Between two columns of plug-on breakers runs a stack of live copper bars. This cover keeps hands off it from the front. Distances count forward from the mounting pan and sideways from the centre line.

- It fits between two steel walls 802 mm apart. M5 screws come through both from outside, at ±66, 117 mm forward.
- Each wall has a window for the bars, ±58 wide and up to 117 mm forward. The bars reach 91 mm forward, and earthed metal must stay 25.4 mm from them.
- The stack's bolts end 125.5 mm forward, on the centre line.
- Breaker faces stand at 107 mm on both sides. Their fronts must stay free from 80 mm outward, and no finger may reach in beside the cover.
- A hinged cover of 2 kg above can swing down against its front. Its friction hinges hold 3 N m against the 2.3 N m of its weight, so it doesn't fall freely.
- A fitter removes it with a screwdriver.
- 2,000 a year, inside a closed cabinet.

The strip is a long shallow lid, 157 mm wide, laser cut and folded from 1.5 mm cold-rolled steel, then powder coated.

Its front face stands 129 mm from the pan, so the sheet's back clears the bolt ends by 2 mm. The long sides turn back 21 mm and end 1 mm in front of the breaker faces, which leaves no way in for a finger. They also make the 802 mm span stiff enough to stop the swinging cover.

The strip is 801 mm long, 1 mm less than the gap between the walls. At the full 802 mm it would jam, because paint on tabs and walls takes up about 0.3 mm. The 0.7 mm that remains lets it in and out by hand; the screws then draw the 1.5 mm walls onto its tabs.

At each end a tab 20 mm deep lies on the wall. A straight tab would reach back to 109 mm, only 18 mm from the bars where they pass the window. So its middle is cut away over the window's width, and steel stays 26 mm off.

The two legs that remain carry 6.4 mm holes for pressed-in M5 nuts. The screws enter from outside the walls, so no screw head stands in the breaker spaces.

CAD program (FreeCAD, mm):

```python
"""Centre strip. Z points forward and starts at its front face, 129 mm from the pan; Y runs along it."""

import FreeCAD as App
import Part
from FreeCAD import Vector

THIN = 1.5
THIN_BEND = 2 * THIN
SEAM = 0.3
CLINCH_HOLE = 6.4
SPACE = 802
STRIP_W, STRIP_FRONT, STRIP_D = 157, 129, 21
STRIP_L = SPACE - 1  # leaves room for paint; the screws draw the walls onto the tabs
TAB, TAB_SCREW = 20, 12
TAB_SCREWS = [(s * 66, STRIP_FRONT - TAB_SCREW) for s in (-1, 1)]
BARRIER_WINDOW = (58, 117)  # half its width, and its height: 26 from the bars


def rounded(width, length, bottom, top, r):
    """A block along Y, centred on the Z axis, with its two top edges along Y rounded."""
    block = Part.makeBox(width, length, top - bottom, Vector(-width / 2, -length / 2, bottom))
    edges = [e for e in block.Edges
             if e.CenterOfMass.z > top - 0.01 and abs(e.CenterOfMass.x) > width / 2 - 0.01]
    return block.makeFillet(r, edges)


def folded(width, length, depth, t):
    """A sheet with its top at z = 0, folded down along both sides."""
    outer = rounded(width, length, -depth, 0, 2 * t)
    inner = rounded(width - 2 * t, length, -depth, -t, t)
    return outer.cut(inner)


x, y = STRIP_W / 2, STRIP_L / 2
sides = folded(STRIP_W, 2 * (y - THIN_BEND - SEAM), STRIP_D, THIN)
tabs = folded(STRIP_L, 2 * (x - THIN_BEND - SEAM), TAB, THIN).rotated(Vector(0, 0, 0), Vector(0, 0, 1), 90)
strip = sides.fuse(tabs).removeSplitter()

# its tabs keep clear of the barriers' windows
window = Part.makeBox(2 * BARRIER_WINDOW[0], 2 * SPACE, BARRIER_WINDOW[1] - STRIP_FRONT + TAB,
                      Vector(-BARRIER_WINDOW[0], -SPACE, -TAB))
holes = [Part.makeCylinder(CLINCH_HOLE / 2, 2 * SPACE, Vector(p[0], -SPACE, -TAB_SCREW), Vector(0, 1, 0))
         for p in TAB_SCREWS]
strip = strip.cut([window] + holes).removeSplitter()

result = strip
Part.show(result)
```
